Four of these steer a toy from its remote, so we need 400,000 a year. They sit in pairs, back to back, and each pair makes a round pad.

Measure from the pad's middle, and upward from the switch's tip. Each button looks out of a half-round hole of 9 mm radius, whose straight edge lies 0.8 mm from the middle. The wall round the hole starts 1.3 mm above the switch and is 1.4 mm thick. The switch's tip is 3.5 mm wide and lies 3.8 mm from the middle. It needs 1.6 N and moves 0.25 mm. The button must not fall out, jam, or hold its switch down, and a thumb should find it without looking.

A thumb pushes anywhere on the half-disc, but the switch sits at one spot. I therefore put a rib, 0.6 mm thick at its free edge, across the hollow cap from the straight side to the round one. It passes over the switch and presses it. It is thin for the sake of the face: its draft brings it to 0.7 mm where it meets the cap's top, which is only 1.2 mm thick. That is under 60% of the top's thickness, and is still ample to press the switch. A rib of 1.4 mm would come to 1.5 mm there, thicker than the top itself, and a line would sink into the face under the thumb.

The cap has 0.2 mm of play all round in its hole and stands 2.4 mm proud of the wall, with its top edge rounded by 0.7 mm. A flange 1 mm thick catches behind the wall, with 0.3 mm of play above it so that the switch is never held down. The flange reaches 0.8 mm past the hole on the round side but only 0.5 on the straight one, which leaves 0.6 mm between the two buttons of a pad.

It is moulded in ABS, with side walls of about 1.1 mm, and gated on the flange where nobody sees the mark.

CAD program (FreeCAD, mm):

```python
"""Direction button."""

import math
import FreeCAD as App
import Part
from FreeCAD import Vector

REMOTE_WALL = 1.4
PAD_D = 18
PAD_GAP = 1.6
KEY_RISE = 2.4
KEY_FLANGE = 1
KEY_PLAY = 0.3


def rib(a, b, z0, z1, thick):
    """A drafted rib along y from a to b that is thick at its free edge z1."""
    free = thick / 2
    root = free + abs(z1 - z0) * math.tan(math.radians(0.6))
    profile = Part.makePolygon([
        Vector(-root, a, z0),
        Vector(root, a, z0),
        Vector(free, a, z1),
        Vector(-free, a, z1),
        Vector(-root, a, z0),
    ])
    return Part.Face(profile).extrude(Vector(0, b - a, 0))


def half_disc(grow, z0, z1, flat=None, draft=0):
    """The outline of a direction button, which lies on +y of its pad's middle."""
    def rim(r, y, z):
        x = math.sqrt(r * r - y * y)
        left, right = Vector(-x, y, z), Vector(x, y, z)
        return Part.Wire([
            Part.LineSegment(left, right).toShape(),
            Part.Arc(right, Vector(0, r, z), left).toShape(),
        ])

    r = PAD_D / 2 + grow
    y = PAD_GAP / 2 - (grow if flat is None else flat)
    lean = abs(z1 - z0) * math.tan(math.radians(draft))
    return Part.makeLoft([rim(r, y, z0), rim(r - lean, y + lean, z1)], True, True)


KEY_HIGH = KEY_FLANGE + KEY_PLAY + REMOTE_WALL + KEY_RISE
flange = half_disc(0.8, 0, KEY_FLANGE, 0.5)
high = KEY_HIGH

key = half_disc(-0.2, KEY_FLANGE, high, draft=1)
key = key.makeFillet(0.7, [e for e in key.Edges if e.CenterOfMass.z > high - 0.01])
key = key.fuse(flange).removeSplitter()
hollow = half_disc(-1.3, -0.1, high - 1.2, draft=1)
hollow = hollow.cut(rib(-12, 12, high, -0.2, 0.6))  # a thin rib, which leaves no sink line in the top
key = key.cut(hollow)

result = key
Part.show(result)
```
